- A socket in the front of a robot's sheet steel cover. It holds an ultrasonic sensor and the horn round it.
- The horn is 84 mm across and 22 mm deep. The sensor has an M30 thread, passes through the horn, and a nut behind the pod clamps all three.
- The pod is welded into 1.9 mm sheet, and its front stands 2 mm proud of it. The front face is flat to 31 mm outboard of the sensor's axis; from there the sheet sweeps back at 35°.
- Another opening in the swept sheet begins 62 mm outboard of the axis. Keep at least 10 mm of sheet between.
- Rain, hosing and knocks from the front.
- Two on each robot, 200 a year.

It has to be welded to thin mild steel sheet and is round almost everywhere, so it is turned from S235 bar.

A bore of 84.4 mm, 22 mm deep, takes the horn flush with the rim. Below it a 6 mm floor with a 30.4 mm hole gives the sensor's nut something stiff to pull against.

The outside is 112 mm, which leaves a rim of 13.8 mm round the horn to take knocks and weld heat. That diameter would come within 6 mm of the neighbouring opening, or 7 mm along the sloping sheet, so one flat is milled 51 mm from the axis, and 13 mm of sheet remains. The rim is 8.8 mm thick there.

The total length of 28 mm follows from horn and floor. It also suits the swept sheet: at the flat, that has fallen back 14 mm, and the pod still reaches behind it for the weld. The front edges are chamfered. Milling the flat takes the turned chamfer away and would leave 41 mm of sharp edge in front, so the flat gets a 1 mm chamfer of its own.

CAD program (CadQuery, mm):

```python
"""Sensor pod."""

import cadquery as cq

POD_D = 112
POD_FLAT = 51
POD_L = 28
HORN_D = 84
HORN_L = 22
SONAR_M = 30

pod = (
    cq.Workplane("XY")
    .circle(POD_D / 2)
    .extrude(-POD_L)
    .faces("<Z").edges().chamfer(0.5)
    .faces(">Z").edges().chamfer(1)
    .faces(">Z").workplane(origin=(0, 0, 0))
    .cboreHole(SONAR_M + 0.4, HORN_D + 0.4, HORN_L)
)
pod = pod.faces(">Z").edges(cq.selectors.RadiusNthSelector(0)).chamfer(0.5)
pod = pod.edges("%CIRCLE").edges(cq.selectors.RadiusNthSelector(0)).chamfer(0.3)

# The flat, with a chamfer of 1 along its front edge that meets the turned one
flat = (
    cq.Workplane("XZ")
    .polyline([(POD_FLAT, -POD_L), (POD_D, -POD_L), (POD_D, 0), (POD_FLAT - 1, 0), (POD_FLAT, -1)])
    .close()
    .extrude(POD_D, both=True)
)

result = pod.cut(flat)
```
